A 10 litre paint can, 12 kg full, rides in the right half of a marking robot, with the spray gear to its left. This part separates the two and stops the can from sliding forward.

Positions: x forward from the drive axle and z above ground; u forward from the axle along the can's floor, which slopes 10 degrees down to the front.

- The can's left limit is the robot's centre plane, and its front limit is u = 154. The bay is 198 mm wide, up to a right wall that is welded to the end of this part's front.
- The axle is at z = 200. The floor's top lies 30 mm below it, measured square to the slope; behind u = -26 the floor runs level, at z = 175.
- The floor has slots for 3 mm sheet, 14.2 mm long: at u = 32 and 135 just left of the centre plane, and 50 and 150 mm to the right along the front.
- A cross wall for the spray gear is riveted on at x = 113, z = 368 and 448.
- A 20 x 2 mm tube, closed at its far end, is welded on square at x = -90, z = 254, and must vent through this part.
- A motor cable, 8 mm thick, runs up the forward face of the front and is tied to it 135 mm to the right of the centre plane, 115 mm above the floor.
- Forward load from the can: 350 N in a jolt.
- Low mass matters. 400 a year.

The can needs a wall on its left and one in front, so I make both from one blank of 3 mm 5052, laser cut and folded once through 90 degrees. That saves a welded corner and keeps the two walls square.

The fold is interrupted by four gaps, and 202 mm of its 312 mm height remains. If half of the 350 N passes through it, 175 N on 606 mm² is a pull of 0.3 MPa. Bending counts for more: the can pushes on a front 198 mm wide that is held at both sides, so the fold takes at most 350 x 198 / 8 = 8660 N mm. On 202 x 3² / 6 = 303 mm³ that is 29 MPa, and even soft 5052 yields only at about 65 MPa.

Windows take out mass: five in the side and four in the front. I keep an upright strip 46 mm wide free of windows, from x = 74 to 120, because the cross wall and its two rivets load the sheet there.

Four tabs, each 14 mm long and 3 mm deep, drop into the floor's slots and place the wall for welding. A 4 mm hole at z = 248.5 opens into the bottom of the closed tube's bore, so it vents there and can drain. The top edge also carries a small hook.

Behind the tube, the sheet's edge stays at least 14.5 mm from the tube's centre. That leaves a ledge of 4.5 mm outside the tube, so that a 3 mm fillet weld can run all round. A sloping edge 7.1 mm from the centre would save 7 g, but the tube would overhang it by 2.9 mm and its bore would lie open by 0.9 mm.

The part in CadQuery (millimetres):

```python
"""Centre wall. The bay's lattice wall in x, z; folded along a row of slots into the bay's front wall.

The program's x and y are the robot's x and z. Its z points right, from 0 on the wall's left face to 3 on the centre plane.
u runs along the floor's slope from the axle, and w square to it, upward.
"""

from math import atan2, cos, degrees, hypot, radians, sin
import cadquery as cq

AXLE_Z = 200
SLOPE = 10
TUBE_WALL = 2
WELD_VENT = 4
BAR_D = 20
BAR_X = -90
BAR_Z = 254
TAB_L = 14
WALL_T, WALL_R = 3, 4
FLOOR_W, FLOOR_KINK = -30, -26
BAY_FRONT = 154
SIDE_TOP = 286
SIDE_IN = 198
CENTRE_TABS = (32, 135)
FRONT_TABS = (-50, -150)
WALL_RIVETS = [(113, 448), (113, 368)]  # clear of the tool wall's bend
TIE_SLOT, TIE_BRIDGE = (3, 7), 6
RIVET_HOLE = 4.2
SIN, COS = sin(radians(SLOPE)), cos(radians(SLOPE))
U, W = cq.Vector(COS, -SIN, 0), cq.Vector(SIN, COS, 0)
SIDES = RIGHT, LEFT = -1, 1


def side_view(u, w):
    """x, z of a point of the sloping frame."""
    return u * COS + w * SIN, AXLE_Z - u * SIN + w * COS


def cross_plane(u):
    """The plane square to the floor's slope at u: x along w, y along the program's z."""
    return cq.Plane(origin=(*side_view(u, 0), 0), xDir=W, normal=U)


def outline(points, r=0.0):
    """A polygon with corners of radius r; a third number gives a corner a radius of its own."""
    face = cq.Face.makeFromWires(cq.Wire.makePolygon([cq.Vector(*p[:2]) for p in points], close=True))
    for p in points:
        if radius := p[2] if len(p) > 2 else r:
            corner = min(face.Vertices(), key=lambda v: (v.Center() - cq.Vector(*p[:2])).Length)
            face = face.fillet2D(radius, [corner])
    return cq.Sketch().face(face.outerWire())


def tab(middle, edge, out):
    """Corners (along, across) of a locating tab that stands out from an edge."""
    a, b, tip = middle - TAB_L / 2, middle + TAB_L / 2, edge + out * WALL_T
    return [(a, edge), (a, tip, 1), (b, tip, 1), (b, edge)]


def plate(points, t, r=0.0, plane="XY"):
    return cq.Workplane(plane).placeSketch(outline(points, r)).extrude(t)


FLOOR_Z = side_view(FLOOR_KINK, FLOOR_W)[1]
DUCT_TIE = (-135, 85)

edge = BAY_FRONT - WALL_R
webs = [(282, 232), (202, 166), (136, 100), (70, 46), (26, FLOOR_W)]
hook = [(76, 479), (76, 487, 3), (85, 487, 2), (85, 483), (82, 483), (82, 478, 2)]
tabs = [(*side_view(*c[:2]), *c[2:]) for u in CENTRE_TABS for c in tab(u, FLOOR_W, -1)]

# the rear corner leaves a ledge round the tube's end for its weld
wall = plate([(BAR_X - 8, FLOOR_Z + 0.2), (BAR_X - 15, BAR_Z + 5, 12), (46, 434), *hook, (119, 470), (166, 456), side_view(edge, webs[0][0]),
              side_view(edge, FLOOR_W), *tabs[::-1], side_view(FLOOR_KINK - 1.2, FLOOR_W)], WALL_T)
for window in ([(-16, 301), (51, 394), (74, 394), (74, 313)], [(-63, 195), (-59, 244), (-35, 276), (74, 290), (74, 177), (-22, 194)],
               [(120, 420), (179, 425), (161, 345), (120, 376)], [(120, 351), (155, 323), (120, 317)],
               [(120, 295), (153, 299), (143, 244), (127, 223, 20), (132, 191), (120, 188)]):
    wall = wall.cut(plate(window, WALL_T, 3))
for (x1, y1), (x2, y2), width in [((123, 445), (126, 445), 7), ((99, 451), (105, 450), 3)]:
    wall = (
        wall.pushPoints([((x1 + x2) / 2, (y1 + y2) / 2)])
        .slot2D(hypot(x2 - x1, y2 - y1) + width, width, degrees(atan2(y2 - y1, x2 - x1)))
        .cutBlind(WALL_T)
    )
wall = wall.pushPoints(WALL_RIVETS).circle(RIVET_HOLE / 2).cutBlind(WALL_T)
wall = (
    wall.pushPoints([(BAR_X, BAR_Z - (BAR_D - WELD_VENT) / 2 + TUBE_WALL + 0.5)])  # the rear bar's vent
    .circle(WELD_VENT / 2)
    .cutBlind(WALL_T)
)
for top, foot in webs:
    bend = (
        cq.Workplane(cross_plane(edge))
        .moveTo(foot, 0)
        .rect(top - foot, WALL_T, centered=False)
        .revolve(90, (0, WALL_T + WALL_R), (-1, WALL_T + WALL_R))
    )
    wall = wall.union(bend)


def on_front(points):
    return [(w, WALL_T - y, *r) for y, w, *r in points]


front_plane = cross_plane(BAY_FRONT)
front = plate(on_front([(-WALL_R, FLOOR_W), (-WALL_R, webs[0][0]), (-SIDE_IN, SIDE_TOP - 1), (-SIDE_IN, FLOOR_W),
                        *[c for y in FRONT_TABS[::-1] for c in tab(y, FLOOR_W, -1)]]), WALL_T, plane=front_plane)
for window in ([(-30, 176), (-30, 104), (-96, 104)], [(-48, 194), (-176, 104), (-176, 194)],
               [(-30, 66), (-30, -6), (-130, -6)], [(-60, 66), (-176, 66), (-176, -6)]):
    front = front.cut(plate(on_front(window), WALL_T, 5, front_plane))
# two slots with a bridge between them for a cable tie
front = (
    front.pushPoints(on_front([(DUCT_TIE[0] + s * (TIE_BRIDGE + TIE_SLOT[0]) / 2, DUCT_TIE[1]) for s in SIDES]))
    .slot2D(TIE_SLOT[1], TIE_SLOT[0])
    .cutBlind(WALL_T)
)

result = wall.union(front)
```
